A drone's folding arm is locked by a sprung button that a finger presses down. Heights count from the floor of its bore.

The bore is 7 mm wide and guides up to 9.5. Above it lies the arm's tongue, from 9.7 to 13.1, with a 7 mm keyhole whose slot is 3.9 wide. A cover plate from 14.5 to 16.5 has a 3.8 mm hole and stops the button's rise. At rest the button must fill the keyhole; pressed, it must let the slot pass. When the arm is lifted, a 25° ramp under the tongue's nose must push the button down by itself.

The spring stands on the floor: 5 mm outside, 16.5 free, 1.7 N/mm, solid at 6. We want about 6 N at rest and 15 N pressed.

The parked arm puts 47 N across the button, and a hard landing several times that. Rain and grit get in. Four per aircraft makes 800 a year.

Two diameters do the locking: a 6.8 mm barrel fills the keyhole and a 3.5 mm stem passes its slot. Being round, it is turned from bar. Stainless 303 machines well and stands rain; I blacken it.

The barrel is 9 mm long. At rest it spans 5.5 to 14.5, right through the tongue. Pressed 5.5 mm onto the floor, its top lies at 9.0, which is 0.7 below the tongue. The stem brings the whole length to 22 mm and still stands 5.5 mm above the cover when pressed.

A cone, 1 mm high, on the barrel's shoulder meets the ramp, so a lifted arm clicks home.

The spring sits in a cup 5.3 mm wide and 7.5 deep. It is 13 mm long at rest and 7.5 pressed, which gives 6 and 15 N. The cup leaves a wall of only 0.75 mm beside the tongue, so a drop test must prove the hard landing.

CAD program (FreeCAD, mm):

```python
"""Lock button, stem up.

z = 0 is the barrel's lower end: 5.5 above the bore's floor at rest, on the floor when pressed.
FOLD_TOP, CAP_Z and LOCK_TIP count from the arm's axis, 14.5 below that floor.
"""

import FreeCAD as App
import Part
from FreeCAD import Vector

LEAD_IN = 0.4
SHEET = 2
FOLD_TOP = 31
LOCK_D = 7
LOCK_STEM = 3.5
LOCK_TIP = 42
LOCK_BARREL = 9
LOCK_PLAY = 0.2
LOCK_CONE = (4.6, 1)  # the barrel's shoulder: across its top, and high
LOCK_CUP = (5.3, 7.5)  # seat of the spring in the button
CAP_Z = FOLD_TOP - SHEET
BARREL_D = LOCK_D - LOCK_PLAY


def button_profile():
    """Radius and height of the lock button's outline, from its tip down."""
    tip, c = LOCK_TIP - CAP_Z + LOCK_BARREL, LEAD_IN
    return [(LOCK_STEM / 2 - c, tip), (LOCK_STEM / 2, tip - c), (LOCK_STEM / 2, LOCK_BARREL), (LOCK_CONE[0] / 2, LOCK_BARREL), (BARREL_D / 2, LOCK_BARREL - LOCK_CONE[1]), (BARREL_D / 2, 0)]


def turned(profile):
    """A solid of revolution about z from radii and heights."""
    outline = [(0, profile[-1][1]), *profile[::-1], (0, profile[0][1]), (0, profile[-1][1])]
    face = Part.Face(Part.makePolygon([Vector(r, 0, z) for r, z in outline]))
    return face.revolve(Vector(0, 0, 0), Vector(0, 0, 1), 360)


def make_lock_button():
    d, depth = LOCK_CUP
    return turned(button_profile()).cut(Part.makeCylinder(d / 2, depth))


result = make_lock_button()
Part.show(result)
```
